A rubber track is tensioned by sliding its end wheels along slots. At each end of the wheel's axle sits a steel tab with an upright leg, and your rod runs from that leg's face to a fixed lug on the track beam.

Measured from the leg's face, the middle of the lug is at 82 mm in the working position. The lug is 6 mm thick with an 11 mm hole. An M10 nut, 8.4 mm high, locks each side of it. The axle must be able to come 55 mm closer to the lug, to get the track off, and go 10 mm further away. The track pushes each rod toward its lug with up to 1,250 N. Mud and water all year; 4,000 rods a year.

Adjustment range sets the thread. With the axle 55 mm in, the lug's near face is 24 mm from the tab, and the nut in front of it reaches back to 15.6 mm. With the axle 10 mm out, the far nut ends at 103.4 mm. A 126 mm rod, threaded M10 over the outer 112 mm, covers both.

The first 14 mm stay plain, because that end is welded to the tab. S235 round bar welds readily and is strong enough: 1,250 N on the thread's 58 mm2 is 22 MPa.

The bar is cut to length, chamfered 1 mm at both ends, for the weld and for the nuts, and threaded. It is zinc plated after welding, together with its tab.

CAD program (FreeCAD, mm):

```python
"""Tension rod."""

import FreeCAD as App
import Part
from FreeCAD import Vector

TENSION_ROD = 126


def turned(*profile):
    """A piece revolved about z from its profile (r, z)."""
    points = [Vector(r, 0, z) for r, z in profile]
    face = Part.Face(Part.makePolygon(points + points[:1]))
    return face.revolve(Vector(0, 0, 0), Vector(0, 0, 1), 360)


result = turned((0, 0), (4, 0), (5, 1), (5, TENSION_ROD - 1), (4, TENSION_ROD), (0, TENSION_ROD))
Part.show(result)
```
